The front cover closes a micro servo's gear chamber and carries the front ends of its shafts. Measure from the bottom centre of its outer face, y up, z rearward. It meets a 12 x 28.5 case, with corners of 1.8 radius, at z 4. The case's edge carries a lip 0.4 mm high, 0.45 to 0.8 mm in from the outside, which stops 3.4 mm from each corner.

On the centre line:
- y 22.5: ball bearing 5 x 8 x 2, z 0 to 2. The output shaft, at most 5 mm thick, runs on to a wheel of 4.93 radius whose front is at z 8.45. A pull on the shaft must not drag that wheel forward. In front, 0.2 mm clear of the cover, the shaft carries an 11.8 mm horn; the notch in its rim is read against a mark on top of the cover.
- y 16.1: 1 mm steel pin from z 0.55; wheel of 4.11 radius from z 2.6.
- y 10.8: 0.8 mm steel pin from z 0.55; wheel of 4.64 radius from z 1.45.
- y 4.9: the motor's pinion, of 1.79 radius, from z 1.3. The cover must keep it from working off its shaft.

Case screws, 1.2 mm, arrive from behind at x ±4.5, y 1.5 and 27, and end at z 1. The robot's frame uses four 1.2 mm thread-forming screws, 1.8 deep, at x ±4.6, y 4.9 and 16.6.

IP42, indoors. We need 200,000 a year.

Most features here are seats or threads, so I mould it in PA6-GF30, which holds both in thin walls.

The bearing is pressed in from outside, 0.03 mm tight, against a 0.4 mm lip with a 6.3 mm hole. Two tapered stays beside the shaft reach back to z 8.35, 0.1 mm short of the output wheel, and stop it when someone pulls.

The pin bosses end 0.05 mm in front of their gears, and grip the pins 0.01 mm tight, so the cover stays on before it is screwed. The boss at y 16.1 is cut back from 0.25 mm below its axis to pass the larger wheel, which leaves the pin's seat open there. The cover's floor, at z 0.8, stops the motor's pinion if it creeps forward, after 0.5 mm and still in mesh.

Frame holes are 1 mm wide and 2 mm deep. Their bosses end at z 2.4, because a wheel turns from 2.6. The case screws get 1.02 mm pilots and 3 mm of thread. A rebate at the seam is meant for a lip on the case, against drips.

CAD program (CadQuery, mm):

```python
"""Front cover."""

import math
import cadquery as cq

WIDTH = 12
HEIGHT = 28.5
FRONT_SEAM = 4
CORNER, EDGE = 1.8, 0.35
INSIDE_EDGE = 0.25
FRONT_DRAFT = 2
DRAFT = 0.5
WALL = 0.8
LIP, LIP_HIGH, LIP_PLAY = 0.35, 0.4, 0.04  # a stepped lip at the seam
LIP_END = 3.4  # the lips stop this far from each corner
LEAD_IN, SEAT_LEAD_IN = 0.15, 0.3
SCREW_INSET = 1.5
SCREW_X = WIDTH / 2 - SCREW_INSET
SCREWS = [(x, y) for y in (SCREW_INSET, HEIGHT - SCREW_INSET) for x in (-SCREW_X, SCREW_X)]
CORNERS = [(x, y) for y in (0, HEIGHT) for x in (-WIDTH / 2, WIDTH / 2)]
SCREW_BLOCK = 2.9
RELIEF_FLOOR = 19
MOUNT_X, MOUNT_ROWS = 4.6, (4.9, 16.6)
MOUNTS = [(x, y) for y in MOUNT_ROWS for x in (-MOUNT_X, MOUNT_X)]
MOUNT_D, MOUNT_MOUTH = 1, 1.5  # for 1.2 mm thread-forming screws
MOUNT_DEEP, MOUNT_BOSS, BOSS_END = 2, 2.4, 2.4  # the second wheel runs close behind, so a screw may go in 1.8 at most
COVER_GATE_AT, COVER_GATE_MARK, GATE_MARK_DEEP, GATE_PIP = 14.3, 1.8, 0.2, 0.7
ZERO_LINE, ZERO_LINE_DEEP = 0.2, 0.1
SECOND_MESH_CENTRES = 5.3
LAST_MESH_CENTRES = 6.4
PRESS = 0.03
PIN_PRESS = 0.01
END_PLAY, PASSING = 0.1, 0.15  # for what is moulded to the usual 0.1
OUTPUT_AT = HEIGHT - WIDTH / 2
LONG_PIN_AT = OUTPUT_AT - LAST_MESH_CENTRES
SHORT_PIN_AT = LONG_PIN_AT - SECOND_MESH_CENTRES
FIRST_Z, FIRST_WIDE = 1.45, 0.8
SECOND_WIDE = 0.8
THIRD_WIDE = 1.1
CLUTCH_WIDE = 2.9
THRUST_PLAY = 0.05  # at each of a pin's three thrust faces
WHEEL_GAP, OUTPUT_GAP = 0.2, 0.3  # the first is left between two wheels when both have floated toward each other
SECOND_Z = FIRST_Z + FIRST_WIDE + 3 * THRUST_PLAY + WHEEL_GAP
THIRD_Z = SECOND_Z + SECOND_WIDE + 4 * THRUST_PLAY + WHEEL_GAP
CLUTCH_Z = THIRD_Z + THIRD_WIDE + 3 * THRUST_PLAY + WHEEL_GAP
OUTPUT_Z = CLUTCH_Z + CLUTCH_WIDE + OUTPUT_GAP
RIB = 0.8
PIN_Z = 0.55
PIN_BOSS = 2.6
SHORT_PIN_D = 0.8
LONG_PIN_D = 1
FRONT_BEARING_D, FRONT_BEARING_LIP = 8, 6.3
BEARING_WIDE = 2
STAY_X, STAY_FOOT, STAY_TIP = 3.25, (2.2, 1), (0.65, 0.8)  # two stays stop the output gear when the horn is pulled
CASE_SCREW_D, CASE_SCREW_LONG = 1.2, 18
PILOT_IN_CASE = 0.85
TIP_ROOM = 0.5


def lean(length, angle=DRAFT):
    return length * math.tan(math.radians(angle))


def rearward(z):
    return cq.Workplane("XY", origin=(0, 0, z))


def forward(z):
    return cq.Workplane(cq.Plane((0, 0, z), (-1, 0, 0), (0, 0, -1)))


def case_outline(inset=0.0):
    """The case's section, set in by inset."""
    return (
        cq.Sketch()
        .push([(0, HEIGHT / 2)])
        .rect(WIDTH - 2 * inset, HEIGHT - 2 * inset)
        .reset()
        .vertices()
        .fillet(CORNER - inset)
    )


def case_cavity():
    """The room inside the walls, less the screws' corner blocks, which widen toward the front."""
    deep = FRONT_SEAM - WALL
    spread = lean(deep, FRONT_DRAFT)
    block = 2 * (SCREW_BLOCK + spread)
    block_outlines = (
        cq.Sketch()
        .push(CORNERS)
        .rect(block, block)
        .reset()
        .vertices()
        .fillet(SCREW_BLOCK - SCREW_INSET + spread)
    )
    blocks = rearward(WALL).placeSketch(block_outlines).extrude(deep, taper=FRONT_DRAFT)
    return (
        forward(FRONT_SEAM)
        .center(0, HEIGHT / 2)
        .rect(WIDTH - 2 * WALL, HEIGHT - 2 * WALL)
        .extrude(deep, taper=FRONT_DRAFT)
        .cut(blocks)
        .faces("<Z")
        .edges()
        .fillet(INSIDE_EDGE)
    )


def lip_rebate(play, deep):
    """Cutter for the rebate that takes the lip on the inner half of the walls."""
    inset = WALL - LIP / 2
    return (
        forward(FRONT_SEAM)
        .pushPoints([(x, HEIGHT / 2) for x in (inset - WIDTH / 2, WIDTH / 2 - inset)])
        .rect(LIP + 2 * play, HEIGHT - 2 * LIP_END + 4 * play)
        .extrude(deep)
        .pushPoints([(0, inset), (0, HEIGHT - inset)])
        .rect(WIDTH - 2 * LIP_END + 4 * play, LIP + 2 * play)
        .extrude(deep)
    )


def bore(plane, points, d, deep, mouth=None):
    """Cutters for holes with a 45 degree lead-in, sunk along the plane's normal."""
    lead = LEAD_IN if mouth is None else (mouth - d) / 2
    cutter = (
        cq.Workplane("XZ")
        .polyline([(0, 0), (d / 2 + lead, 0), (d / 2, lead), (d / 2, deep), (0, deep)])
        .close()
        .revolve(360, (0, 0, 0), (0, 1, 0))
        .val()
    )
    return plane.pushPoints(points).eachpoint(lambda at: cutter.moved(at), True)


def gate_mark(at, d, pip=GATE_PIP):
    """Cutter for the dimple that keeps a pin gate's pip level with the face."""
    return (
        cq.Workplane("XZ")
        .polyline([(pip / 2, 0), (d / 2, 0), (d / 2 - GATE_MARK_DEEP, GATE_MARK_DEEP), (pip / 2, GATE_MARK_DEEP)])
        .close()
        .revolve(360, (0, 0, 0), (0, 1, 0))
        .translate((at[0], at[1], 0))
    )


cover = (
    forward(FRONT_SEAM)
    .placeSketch(case_outline())
    .extrude(FRONT_SEAM, taper=FRONT_DRAFT)
    .faces("<Z")
    .edges()
    .fillet(EDGE)
    .cut(case_cavity())
    .cut(lip_rebate(LIP_PLAY, LIP_HIGH + PASSING))
)

# Bosses for the bearing and the mounting holes
boss_high = BOSS_END - WALL
bosses = (
    rearward(WALL)
    .moveTo(0, OUTPUT_AT)
    .circle(FRONT_BEARING_D / 2 + WALL)
    .extrude(boss_high)
    .moveTo(0, OUTPUT_AT - FRONT_BEARING_D / 4 + WIDTH / 2)
    .rect(WIDTH, WIDTH)
    .extrude(boss_high)
    .pushPoints([(math.copysign(WIDTH / 2, x), y) for x, y in MOUNTS])
    .slot2D(WIDTH - 2 * MOUNT_X + MOUNT_BOSS, MOUNT_BOSS)
    .extrude(boss_high)
    .intersect(rearward(WALL).placeSketch(case_outline(WALL / 2)).extrude(boss_high))
)
cover = cover.union(bosses)

# Stays on both sides of the horn's shaft
sections = [
    rearward(depth).moveTo(STAY_X + lean(depth - BOSS_END) + size[0] / 2, OUTPUT_AT).rect(*size).val()
    for depth, size in ((BOSS_END, STAY_FOOT), (OUTPUT_Z - END_PLAY, STAY_TIP))
]
stay = cq.Workplane(obj=cq.Solid.makeLoft(sections))
cover = cover.union(stay).union(stay.mirror("YZ"))

# Seats of the pins, which grip so that the cover stays on; the long pin's is cut back to pass the first wheel
cover = (
    cover
    .union(rearward(WALL).moveTo(0, SHORT_PIN_AT).circle(PIN_BOSS / 2).extrude(FIRST_Z - THRUST_PLAY - WALL))
    .union(rearward(WALL).moveTo(0, LONG_PIN_AT).circle(PIN_BOSS / 2).extrude(SECOND_Z - THRUST_PLAY - WALL))
    .union(
        rearward(WALL)
        .center(0, LONG_PIN_AT)
        .box(RIB, PIN_BOSS - WALL / 2, BOSS_END - WALL, centered=(True, False, False))
    )
    .cut(
        rearward(FIRST_Z - 2 * END_PLAY)
        .center(0, LONG_PIN_AT - LONG_PIN_D / 4 - PIN_BOSS)
        .box(PIN_BOSS, PIN_BOSS, SECOND_Z, centered=(True, False, False))
    )
)
for at, d, gear_z in ((SHORT_PIN_AT, SHORT_PIN_D, FIRST_Z), (LONG_PIN_AT, LONG_PIN_D, SECOND_Z)):
    cover = cover.cut(
        bore(forward(gear_z - THRUST_PLAY), [(0, at)], d - PIN_PRESS, gear_z - THRUST_PLAY - PIN_Z + PASSING)
    )

# Bearing seat behind the horn, screw pilots and mounting holes
pilot_floor = RELIEF_FLOOR - CASE_SCREW_LONG - TIP_ROOM
cover = (
    cover
    .cut(bore(rearward(0), [(0, OUTPUT_AT)], FRONT_BEARING_D - PRESS, BEARING_WIDE, FRONT_BEARING_D + 2 * SEAT_LEAD_IN))
    .cut(rearward(0).moveTo(0, OUTPUT_AT).circle(FRONT_BEARING_LIP / 2).extrude(BOSS_END))
    .cut(bore(forward(FRONT_SEAM), SCREWS, PILOT_IN_CASE * CASE_SCREW_D, FRONT_SEAM - pilot_floor))
    .cut(bore(rearward(0), MOUNTS, MOUNT_D, MOUNT_DEEP, MOUNT_MOUTH))
    .cut(gate_mark((0, COVER_GATE_AT), COVER_GATE_MARK))
)

# Zero line along the top, by which the horn's notch is read
zero_line = (
    cq.Workplane("XY")
    .box(ZERO_LINE, 2 * ZERO_LINE_DEEP, 3 * FRONT_SEAM)
    .rotate((0, 0, 0), (1, 0, 0), -FRONT_DRAFT)
    .translate((0, HEIGHT, FRONT_SEAM))
)
result = cover.cut(zero_line)
```
